A nut on top of a porcelain bushing pulls its 30 mm hard-drawn copper rod upward with 11.7 kN and 70 N·m, and this part, fixed to the rod, must stop both inside the porcelain. The datum is a downward-facing shoulder where the bore narrows from 72 to 41 mm: a fibre washer, 66 x 55.5 x 2 mm, lies against it, and two opposed grooves rise 20 mm into it, 65 mm across overall, 11 mm wide at the mouth and narrowing by 5° a side, with 2 mm chamfers. An insulating tube on the rod ends 36.5 mm below the shoulder, the porcelain may be 3% small, oil fills the space and air must be able to rise past; 3,000 a year.

Ribs, flange and sleeves in one piece call for a hot forging in brass, with seat and bore turned afterwards. The flange is 66 mm across and 16 mm thick, and still has 1.9 mm a side in a bore fired 3% small. A 1 mm step, 55 mm across, centres the fibre washer.

Two ribs, 9.5 mm wide and 54 mm across, take the torque. They have the grooves' 5° taper, so the load lies on a flank and not on a brittle edge.

Sleeves of 18 mm above and below the flange make the bore 52 mm long. At 30.1 mm it leaves a 0.05 mm solder gap a side. Soft solder does not anneal the rod, and over 4,900 mm² the pull is only 2.4 MPa. But it creeps under a lasting load in warm oil, so a stainless pin in an 8 mm cross hole through collar and rod must carry pull and torque by itself. Each of its two sections takes 6.3 kN, or 125 MPa in shear; soft 303 steel yields at about 140 MPa. Two 4 mm holes let air rise inside the washer.

CAD program (build123d, mm):

```python
"""Collar. Its z = 0 is the seat under the fibre washer, 2 mm below the porcelain's shoulder, and +z is up.

Sizes that end in _Z are heights in the whole bushing, over the plate that it stands on.
"""

from math import radians, tan
from build123d import *

def slope(degrees):
    return tan(radians(degrees))


DRAFT = 3
COLLAR_GASKET = (66, 55.5, 2)  # a hard cushion with oil on both sides
HEAD_Z = 418
SHOULDER_Z = HEAD_Z - 35
ROD_D = 30
COLLAR_R, COLLAR_T, COLLAR_BORE = 33, 16, ROD_D + 0.1
SLEEVE_R, SLEEVE_L, RIB_R, RIB_W, RIB_DRAFT = 19, 18, 27, 9.5, 5
PILOT_R, PILOT_H, AIR_HOLE_D, AIR_HOLE_R = 27.5, 1, 4, 24
COLLAR_Z = SHOULDER_Z - COLLAR_GASKET[2]
PIN_D = 8
PIN_Z = COLLAR_Z - COLLAR_T / 2


def outline(plane, *corners):
    """A face through the corners; a third number rounds that corner."""
    with BuildSketch() as sketch:
        with BuildLine():
            Polyline([c[:2] for c in corners], close=True)
        make_face()
        for u, v, radius in (c for c in corners if len(c) == 3):
            fillet(sketch.vertices().sort_by_distance((u, v))[0], radius)
    return plane * sketch.face()


def make_washer(outside, inside, thickness):
    with BuildPart() as washer:
        with BuildSketch():
            Circle(outside / 2)
            Circle(inside / 2, mode=Mode.SUBTRACT)
        extrude(amount=thickness)
    return washer.part


def collar_forging():
    with BuildPart() as forging:
        tip = SLEEVE_R - SLEEVE_L * slope(RIB_DRAFT)
        revolve(outline(Plane.XZ, (0, -COLLAR_T - SLEEVE_L), (tip, -COLLAR_T - SLEEVE_L, 1), (SLEEVE_R, -COLLAR_T, 2),
                        (COLLAR_R - (COLLAR_T + PILOT_H) * slope(DRAFT), -COLLAR_T, 2), (COLLAR_R, PILOT_H),
                        (SLEEVE_R, PILOT_H, 2), (tip, SLEEVE_L, 1), (0, SLEEVE_L)))
        with BuildSketch(Plane.XY.offset(PILOT_H)):
            RectangleRounded(2 * RIB_R, RIB_W, 2.5)
        ribs = extrude(amount=SLEEVE_L - 3, taper=RIB_DRAFT, mode=Mode.PRIVATE)
        add(ribs.fillet(1, ribs.edges().group_by(Axis.Z)[-1]))
        fillet(forging.edges(Select.NEW), 1.8)
    return forging.part


with BuildPart() as collar:
    add(collar_forging())
    add(make_washer(2 * COLLAR_R + 2, 2 * PILOT_R, SLEEVE_L), mode=Mode.SUBTRACT)
    Hole(COLLAR_BORE / 2)
    with PolarLocations(AIR_HOLE_R, 2, 90):
        Hole(AIR_HOLE_D / 2)
    with Locations(Plane.YZ * Pos(0, PIN_Z - COLLAR_Z)):
        Hole(PIN_D / 2)

result = collar.part
```
